Inner half of a toy robot's right thigh, 100,000 a year. Origin: the hip pin's axis at the seam with the outer half; y rearward, z up, d inward.

The thigh swings 8 degrees each way on a fixed 4 mm hip pin that runs right through. A second fixed 4 mm pin crosses at y 12, z −9 and carries a link, 7 × 3.8 mm, that hangs inside on the seam. The knee pin, 4 mm, is at z −50, between shin ears 11.4 mm either side of the seam.

The thigh must work a rocker: its fork, 8.5 mm wide in y, is at d 16.4, z 17.5. Belt pads at y ±7.25, z 10.5 to 13.3, end the swing, in a slot 4 mm wide centred on d 16.4. The pelvis wall is at d 19.

A motor lead's 7 mm plug passes inward near z −9.5. The outer half takes a screw at y −10, z −8, and has a 2.5 mm hole for a peg at y −8, z −31. Worst load: 67 N fore or aft at the knee.

Swinging the rocker and stopping the leg are both jobs for one horn, moulded with the ABS shell. It stands up beside the pelvis at d 14.6 to 18.2, 3.6 mm thick, with an 8 mm head in the 8.5 mm fork.

At full swing its sloping flank lies flat on a belt pad. A 67 N pull gives 67 × 50 / 11.3 = 296 N there. Over a section about 11.4 × 3.6 mm that is 7 MPa in shear, well within ABS. But only about 1.9 mm of the flank's height meets the pad, and 296 / (1.9 × 3.6) = 43 MPa presses there, about where ABS yields: the full pull may dent both faces, though it won't shear the horn off. So the flank must run on at the same slope, from z 13.3 up to 14.2. At full swing it then meets the pad's whole 2.8 mm, and the pressure falls to 296 / (2.8 × 3.6) = 29 MPa.

The hip bore is 15 mm long, which keeps the leg from wobbling. Its inner mouth is funnelled, because the pin is found blind in assembly.

The second pin stays still while the thigh turns about the first, 15 mm away. It shifts by 15 × sin 8° = 2.1 mm, so its hole is 8.5 mm wide. A 7.5 mm hole passes the plug. A peg and one screw join the halves.

CAD program (build123d, mm):

```python
"""Right thigh inner. X runs rearward, Y up and Z inward from the seam; the hip pin's axis is at X 0, Y 151."""

import math
from bisect import bisect
from functools import cache
from itertools import accumulate
from build123d import *

WALL = 1.6
DRAFT = 1.5
RIB_DRAFT = 0.6
RIB = 1.4
PLAY = 0.2  # between mouldings
LEAD_IN = 0.3  # at the mouth of every bore
BOSS, PILOT, CLEARANCE, WELL, TUBE = 5.4, 2.1, 2.9, 5.6, 8.2
SPIGOT = 1.2  # a boss enters the other half's tube so far, and sets the halves to each other
OUTER, INNER = 1, -1
HIP_Z, THIGH_LENGTH = 151, 50
KNEE_Z = HIP_Z - THIGH_LENGTH
THIGH_X = 44.5
HIP_SWING = 8
THIGH_FOOT = 110
THIGH = {
    OUTER: ((THIGH_FOOT, -19, 19, 14), (120, -21, 20, 16), (136, -21, 21, 16.5), (150, -18.5, 20, 14.5), (157, -12.5, 13, 12), (159.5, -6, 6, 9)),
    INNER: ((THIGH_FOOT, -19, 19, 15), (120, -21, 20, 16), (136, -21, 21, 17), (150, -18.5, 20, 17), (157, -12.5, 13, 16), (159.5, -6, 6, 14)),
}
THIGH_CUFF = {OUTER: ((-30, 134), (-18, 131), (-10, 119), (10, 119), (30, 131), (30, 153), (-30, 153)), INNER: ((-30, 134), (-14, 130), (30, 131), (30, 155), (-30, 155))}
THIGH_PAD, THIGH_PAD_HIGH = ((-9, 125), (9, 125), (11, 145), (6, 150), (-6, 150), (-11, 145)), 3.2
KNUCKLE, KNUCKLE_HALF = ((-16, 115), (-16, 102), (-10, 94), (0, 92), (7, 94), (10, 101), (17, 107), (17, 115)), 11
KNEE_EAR = 11
THIGH_SCREWS, THIGH_PEG = ((-10, 143),), (-8, 120)
PIN = 4
PIN_BOSS = 7
PIN_BOSS_DEPTH = 3
PIN_FUNNEL = 0.8
LINK_OFFSET = (12, -9)
LINK_WALL = 3.8
LINK_GUIDE_Z, LINK_WAY = 127, ((5.5, 91), (19, 91), (19, 109), (17.1, 109), (17.1, 116), (5.5, 116))
WIRE_WAY = (-11, -6, 91, 99)
PLUG_WAY, PLUG_WAY_AT = 7.5, (1, 141.5)  # passes the plug of the leg's lead
HIP_PIN_LENGTH = 110
HORN_X, HORN_WALL, HORN_ROOT, HORN_ROOT_Z, HORN_HEAD = 28.1, 3.6, 6, 160.3, 4  # HORN_X is from the robot's middle; HORN_ROOT and HORN_HEAD are half widths
ROCKER_Z = 168.5
HORN_FLANK = 4  # lies flat on the end of the belt's slot at the full swing
HORN = ((3, 145), (HORN_ROOT, 148), (HORN_ROOT, HORN_ROOT_Z), (HORN_ROOT - HORN_FLANK * math.tan(math.radians(HIP_SWING)), HORN_ROOT_Z + HORN_FLANK), (3.6, 166), (HORN_HEAD, ROCKER_Z), (3.2, 171.5))


def tan(degrees):
    return math.tan(math.radians(degrees))


def polar(radius, degrees, at=(0, 0)):
    return at[0] + radius * math.cos(math.radians(degrees)), at[1] + radius * math.sin(math.radians(degrees))


def flipped(points):
    return tuple((-x, y) for x, y in reversed(points))


def both(points):
    """A symmetric outline from its +X half."""
    return (*points, *flipped(points))


def oblong(x0, x1, y0, y1):
    return (x0, y0), (x1, y0), (x1, y1), (x0, y1)


def grown(points, by):
    """The outline with every side moved outward."""
    turn = math.copysign(1, sum(a[0] * b[1] - a[1] * b[0] for a, b in zip(points, (*points[1:], points[0]))))
    sides = [(Vector(b) - Vector(a)).normalized().cross(Vector(0, 0, turn)) for a, b in zip(points, (*points[1:], points[0]))]
    moved = [Vector(p) + (a + b) * (by / (1 + a.dot(b))) for p, a, b in zip(points, (sides[-1], *sides), sides)]
    return tuple((p.X, p.Y) for p in moved)


def prism(points, start, end, draft=RIB_DRAFT):
    """The outline at Z = start, drawn to Z = end; it narrows on the way by its draft."""
    far = grown(points, -abs(end - start) * tan(draft))
    return Solid.make_loft([Wire.make_polygon([(x, y, z) for x, y in ring]) for ring, z in ((points, start), (far, end))], ruled=True)


def post(at, diameter, start, end, draft=RIB_DRAFT):
    """A round prism."""
    plane, high = Plane((*at, start), z_dir=(0, 0, end - start)), abs(end - start)
    return Solid.make_cone(diameter / 2, diameter / 2 - high * tan(draft), high, plane) if draft else Solid.make_cylinder(diameter / 2, high, plane)


def turned(profile, plane=Plane.XY):
    """The profile (radius, height) revolved about the plane's normal."""
    return Solid.revolve(Face(Wire.make_polygon([(r, 0, z) for r, z in profile])), 360, Axis.Z).moved(plane.location)


def above(shape, level=0):
    return shape & Solid.make_box(800, 800, 200, Plane((-400, -400, level)))


def section(y, x0, x1, depth, full, lean, shear):
    """A rounded arch over the parting; full: 2 an ellipse, 4 nearly square, or a pair for its two ends. Its legs lean in, and its plane by shear."""
    middle, half, foot = (x0 + x1) / 2, (x1 - x0) / 2, 1.5
    lean = min(lean * depth, half / 2)
    turns = [(k * math.pi / 300, 2 / (full[k < 150] if isinstance(full, tuple) else full)) for k in range(301)]
    rises = [(abs(math.sin(t)) ** power, math.copysign(abs(math.cos(t)) ** power, math.cos(t))) for t, power in turns]
    fine = [(middle + (half - lean * up) * out, y + shear * ((depth + foot) * up - foot), (depth + foot) * up - foot) for up, out in rises]
    run = [0, *accumulate(math.dist(a, b) for a, b in zip(fine, fine[1:]))]
    spots = [(min(bisect(run, s := run[-1] * k / 12), 300), s) for k in range(13)]
    points = [Vector(fine[i - 1]) + (Vector(fine[i]) - Vector(fine[i - 1])) * ((s - run[i - 1]) / (run[i] - run[i - 1])) for i, s in spots]
    ways = [Vector(-lean / depth, way * shear, way).normalized() * (run[-1] / 12) for way in (1, -1)]
    return Wire([Edge.make_spline(points, ways, parameters=list(range(13)), scale=False), Edge.make_line(points[-1], points[0])])


@cache
def body(rows, inset=0.0, full=2.6):
    """Half of a smooth body, lofted through its rows with their corners rounded. Inset: the room inside it, or, if negative, a raised skin."""
    rows = [(r[0], r[1], r[1], r[2]) if len(r) == 3 else (r[0], -r[1], r[2], r[3]) for r in rows]
    for _ in range(4):
        rows = [rows[0], *(tuple(u + (v - u) * f for u, v in zip(a, b)) for a, b in zip(rows, rows[1:]) for f in (0.25, 0.75)), rows[-1]]
    heights = [r[0] for r in rows]

    def size(y, i):
        y = min(max(y, heights[0]), heights[-1])
        k = min(bisect(heights, y), len(rows) - 1)
        return rows[k - 1][i] + (rows[k][i] - rows[k - 1][i]) * (y - heights[k - 1]) / (heights[k] - heights[k - 1])

    ball, worst = [polar(inset, 6 * k) for k in range(-15, 16)], min if inset > 0 else max
    span = [heights[0] + inset + (heights[-1] - heights[0] - 2 * inset) * k / 400 for k in range(401)]
    table = [(y, *(worst(size(y + up, i) - out for out, up in ball) for i in (1, 2, 3))) for y in span]
    table = [r for r in table if r[1] + r[2] > 2 and r[3] > 1.5]
    run = [0, *accumulate(math.hypot(b[0] - a[0], max(abs(v - u) for u, v in zip(a[1:], b[1:]))) for a, b in zip(table, table[1:]))]
    count, sections = max(round(run[-1] / 7), 8), []
    for k in range(count + 1):
        i = min(bisect(run, s := run[-1] * k / count), len(table) - 1)
        a, b = table[i - 1], table[i]
        y, left, right, depth = (u + (v - u) * (s - run[i - 1]) / (run[i] - run[i - 1]) for u, v in zip(a, b))
        steep = min((run[i] - run[i - 1]) / (b[0] - a[0]), 3)
        shear = tan(DRAFT) * (1 - 2 * (y - table[0][0]) / (table[-1][0] - table[0][0]))
        sections.append(section(y, -left, right, depth, full, tan(DRAFT) * steep, shear))
    return above(Solid.make_loft(sections), -1 if inset > 0 else 0)


def depth_at(shape, at):
    """How far the shape stands over the parting there."""
    return max((p.Z for p, _ in shape.find_intersection_points(Axis((*at, 0), (0, 0, 1)))), default=0)


def plates(rows, high, *outlines, full=2.6, draft=3, bevel=0):
    """Armour plates that stand so high on a body. Bevel: the slope of their edges, in degrees, where they lie on its crown."""
    raised, crown, blanks = body(rows, -high, full), max(r[-1] for r in rows) + high + 4, []
    for outline in outlines:
        if not bevel:
            blanks.append(prism(grown(outline, crown * tan(draft) * 0.6), -1, crown, draft))
            continue
        depths, run = [depth_at(raised, p) for p in outline], tan(bevel)
        rings = ((run * (high + 2) + 0.8, [-9] * len(depths)), (run * (high + 2), [d - high - 2 for d in depths]), (-run * 3, [d + 3 for d in depths]), (-run * 3 - 0.5, [crown + 1] * len(depths)))
        blanks.append(Solid.make_loft([Wire.make_polygon([(*p, z) for p, z in zip(grown(outline, out), levels)]) for out, levels in rings], ruled=True))
    return [solid for blank in blanks for solid in (raised & blank).solids()]


def hollowed(skin, room, inside=()):
    """A shell: the skin less its room, in which ribs and bosses stay standing. Some reach across the parting."""
    shell = skin - room.cut(*inside)
    across = [solid & Solid.make_box(800, 800, 40, Plane((-400, -400, -40))) for solid in inside if solid.bounding_box().min.Z < -0.01]
    return shell.fuse(*across) if across else shell


def rib(outline, start=0):
    """A rib from that depth to the wall."""
    return prism(outline, start, 56, -RIB_DRAFT)


def boss(at, start=-SPIGOT, diameter=BOSS):
    return post(at, diameter, start, 56, -RIB_DRAFT)


def bore(at, diameter, mouth, end, through=0.0):
    """A hole for a pin: it has that size at its end, and widens toward its mouth, which has a lead-in. Through: the lead-in of an open end."""
    r, deep = diameter / 2, abs(end - mouth)
    wide = r + (deep - LEAD_IN) * tan(RIB_DRAFT)
    foot = ((r, deep - through), (r + through + 0.1, deep + 0.1), (0, deep + 0.1)) if through else ((r, deep), (0, deep))
    return turned(((0, -0.1), (wide + LEAD_IN + 0.1, -0.1), (wide, LEAD_IN), *foot), Plane((*at, mouth), z_dir=(0, 0, end - mouth)))


def pilot(at, start, diameter=PILOT, deep=7.5):
    return bore(at, diameter - deep * tan(RIB_DRAFT), start, start + deep)


def crossings(room, places):
    """Each screw's place, and how far its tube crosses the parting to meet a short boss in that room."""
    reach = [min(depth_at(room, at) - 6.3, *(depth_at(room, polar(TUBE / 2 + 0.2, turn, at)) for turn in range(0, 360, 45))) for at in places]
    return tuple((at, max(math.floor(far), 0)) for at, far in zip(places, reach))


def screw_stock(side, screws):
    """Bosses in the half that takes the threads (side 1), tubes in the half that the screws come through."""
    return [boss(at, far - SPIGOT) if side == 1 else boss(at, -far, TUBE) for at, far in screws]


def screw_holes(side, screws):
    return [pilot(at, far - SPIGOT) if side == 1 else well(at, -far) for at, far in screws]


def well(at, start=0):
    """What a screw leaves free in the half that it comes through: the seat of the other half's boss, its hole, and the well for its head."""
    seat, floor, far = start + SPIGOT, start + SPIGOT + WALL, 60
    profile = ((0, start - 0.1), (BOSS / 2 + 0.2, start - 0.1), (BOSS / 2 + 0.1, seat), (CLEARANCE / 2, seat), (CLEARANCE / 2, floor), (WELL / 2, floor), (WELL / 2 + (far - floor) * tan(RIB_DRAFT), far), (0, far))
    return turned(profile, Plane((*at, 0)))


def notch(outline, deep, draft=3):
    """An opening that the two halves share."""
    return prism(grown(outline, tan(draft)), -1, deep, draft)


def thigh_core(side, inset=0.0):
    ears = post((0, KNEE_Z), 2 * (KNEE_EAR + 0.8 + inset), KNUCKLE_HALF - inset, 30, -3)
    return (body(THIGH[side], inset, 3.2) - ears) + prism(grown(KNUCKLE, -inset), 0, KNUCKLE_HALF - inset, 2)


@cache
def thigh_room(side):
    room = thigh_core(side, WALL)
    return room.fuse(*plates(THIGH[side], THIGH_PAD_HIGH - WALL, grown(THIGH_PAD, -WALL), full=3.2)) if side == OUTER else room


def thigh_screws():
    return crossings(thigh_room(OUTER), THIGH_SCREWS)


@cache
def thigh(side):
    """The inner half has the horn, which works the rocker and keeps the leg on its pin."""
    hip, knee, link = (0, HIP_Z), (0, KNEE_Z), (LINK_OFFSET[0], HIP_Z + LINK_OFFSET[1])
    horn = THIGH_X - HORN_X - HORN_WALL / 2
    with BuildPart() as skin:
        add(thigh_core(side))
        add(plates(THIGH[side], 1.0, THIGH_CUFF[side], full=3.2))
        if side == OUTER:
            add(plates(THIGH[side], THIGH_PAD_HIGH, THIGH_PAD, full=3.2, bevel=25))
        else:
            rings = ((HORN_ROOT + 0.2, HORN_ROOT_Z - 0.6, 0), (HORN_ROOT, HORN_ROOT_Z, horn))
            add(Solid.make_loft([Wire.make_polygon([(*p, z) for p in oblong(-half, half, HIP_Z, top)]) for half, top, z in rings], ruled=True))
            add(prism(both(HORN), horn, horn + HORN_WALL))
    inside = [*screw_stock(side, thigh_screws()), boss(hip, PIN_BOSS_DEPTH, PIN_BOSS), boss(knee, PIN_BOSS_DEPTH, PIN_BOSS), boss(THIGH_PEG, 0, 4.6), rib(oblong(link[0] - 3, link[0] + 3, LINK_GUIDE_Z, LINK_GUIDE_Z + RIB), LINK_WALL / 2 + PLAY)]
    holes = [*screw_holes(side, thigh_screws()), bore(knee, PIN + 0.15, PIN_BOSS_DEPTH, KNUCKLE_HALF, LEAD_IN), notch(LINK_WAY, LINK_WALL / 2 + 0.4), notch(oblong(*WIRE_WAY), 1.6)]
    if side == OUTER:
        inside.append(boss(link, HIP_PIN_LENGTH / 2 - THIGH_X + PLAY, PIN + 1))
        holes += [bore(hip, PIN + 0.15, PIN_BOSS_DEPTH, HIP_PIN_LENGTH / 2 - THIGH_X + 0.4), post(THIGH_PEG, 2.5, -1, 4, 1)]
    else:
        inside.append(post(THIGH_PEG, 2.4, 0.5, -3, 1))
        holes += [bore(hip, PIN + 0.15, PIN_BOSS_DEPTH, horn + HORN_WALL, PIN_FUNNEL), post(link, PIN + 4.5, 5, 25, -1), post(PLUG_WAY_AT, PLUG_WAY, 10, 25, -1)]
    with BuildPart() as shell:
        add(hollowed(skin.part, thigh_room(side), inside))
        add(holes, mode=Mode.SUBTRACT)
    return shell.part


result = thigh(INNER)
```
